Two identical gear pairs step down the speed in a valve actuator, and each needs this small pinion, fixed to a 64-tooth gear that drives it. The pair turns freely on a fixed Ø6 pin, in a plain bush of 8 mm outside diameter and 10 mm length. Along the pin there are 13.4 mm for the whole pair. Counted from the pinion's rear end, the 64-tooth gear, bore 11 and 5 mm wide, must sit from 8 to 13. The pinion in turn drives another 64-tooth gear at 32 mm centres, module 0.8, profile shift −0.3, whose teeth lie somewhere between 0.2 and 7.4 mm. The harder-worked pair turns at 50 rpm and carries up to 3.8 N·m with the motor stalled, in both directions. Lubrication is by grease. The yearly need is 6,000.

Sixteen teeth give 4:1, and a shift of +0.3 avoids undercut and offsets the driven gear's −0.3. At stall the tooth force is 3.8 / 0.0064 = 594 N, so the teeth are hobbed in quenched and tempered 42CrMo4 and nitrided. They are 8 mm wide, which covers the mating gear in either position.

The pinion continues as a plain hub to 13 mm, leaving 0.4 mm of float. The hub is Ø11.03 and lies just below the tooth roots at Ø11.3. The hob can run out over it, and the pressed-on gear stops against the ends of the teeth.

The 0.03 mm interference replaces a key, for which the 1.5 mm hub wall has no room. It gives an estimated 130 MPa of pressure; at a friction of 0.12 over the 4.5 mm short of the hub's chamfer, that holds about 13 N·m, more than three times the need. The bore is Ø8 right through, for the bush.

The model, in build123d:

```python
"""Pinion."""

import math
from collections import namedtuple
from build123d import *

Holes = namedtuple("Holes", "at top d depth")  # places on a face, the face's height, diameter, depth
TOP = Plane.XY
CENTRE = [(0, 0)]
UP = (Align.CENTER, Align.CENTER, Align.MIN)
CUT = Mode.SUBTRACT


def polar(radius, angle):
    return radius * math.cos(math.radians(angle)), radius * math.sin(math.radians(angle))


MODULE = 0.8
PINION_Z = 16
SHIFT = 0.3
BACKLASH = 0.06
TIGHT = 0.03
PINION_W = 8
PINION_BORE = 8
GEAR_W = 5
PINION_HUB_D = 11
PINION_HUB = PINION_HUB_D + TIGHT, PINION_W + GEAR_W  # the spur gear is pressed on it


def turned(profile, mode=Mode.ADD):
    with BuildSketch(Plane.XZ) as section:
        Polygon(*profile, align=None)
    revolve(section.sketch, Axis.Z, mode=mode)


def shaft_profile(start, *steps):
    """The outline of steps (diameter, end); each outer corner has a 0.5 chamfer."""
    radii, points = [0, *[d / 2 for d, _ in steps], 0], []
    for k, (d, end) in enumerate(steps):
        r = d / 2
        points += [(r - 0.5, start), (r, start + 0.5)] if r > radii[k] + 0.5 else [(r, start)]
        points += [(r, end - 0.5), (r - 0.5, end)] if r > radii[k + 2] + 0.5 else [(r, end)]
        start = end
    return points


def shaft(profile):
    turned([(0, profile[0][1]), *profile, (0, profile[-1][1])])


def drill(side, *sets):
    for holes in sets:
        with Locations(side.offset(holes.top - holes.depth)), Locations(*holes.at):
            Cylinder(holes.d / 2, holes.depth, align=UP, mode=CUT)


def gear_radii(teeth, shift):
    """Root, pitch and tip radius."""
    return [MODULE * (teeth / 2 + k) for k in (shift - 1.25, 0, shift + 1)]


def involute(teeth, shift):
    """A 20 degree gear's section, with a gap on +x."""
    root, pitch, tip = gear_radii(teeth, shift)
    pressure = math.radians(20)
    base = pitch * math.cos(pressure)
    foot = max(root, base)
    thick = MODULE * (math.pi / 2 + 2 * shift * math.tan(pressure)) - BACKLASH

    def flank(tooth, side, radius):
        roll = math.acos(min(base / radius, 1))
        half = thick / 2 / pitch + math.tan(pressure) - pressure - math.tan(roll) + roll
        return polar(radius, 360 * (tooth + 0.5) / teeth + side * math.degrees(half))

    with BuildSketch() as section:
        with BuildLine():
            for k in range(teeth):
                for side in (-1, 1):
                    ThreePointArc(*[flank(k, side, r) for r in (foot, (foot + tip) / 2, tip)])
                    if foot > root:
                        Line(flank(k, side, root), flank(k, side, foot))
                RadiusArc(flank(k, -1, tip), flank(k, 1, tip), -tip)
                RadiusArc(flank(k, 1, root), flank(k + 1, -1, root), -root)
        make_face()
    return section.sketch


with BuildPart() as pinion:
    extrude(involute(PINION_Z, shift=SHIFT), PINION_W)
    shaft(shaft_profile(0, PINION_HUB))
    drill(TOP, Holes(CENTRE, PINION_W + GEAR_W, PINION_BORE, PINION_W + GEAR_W))

result = pinion.part
```
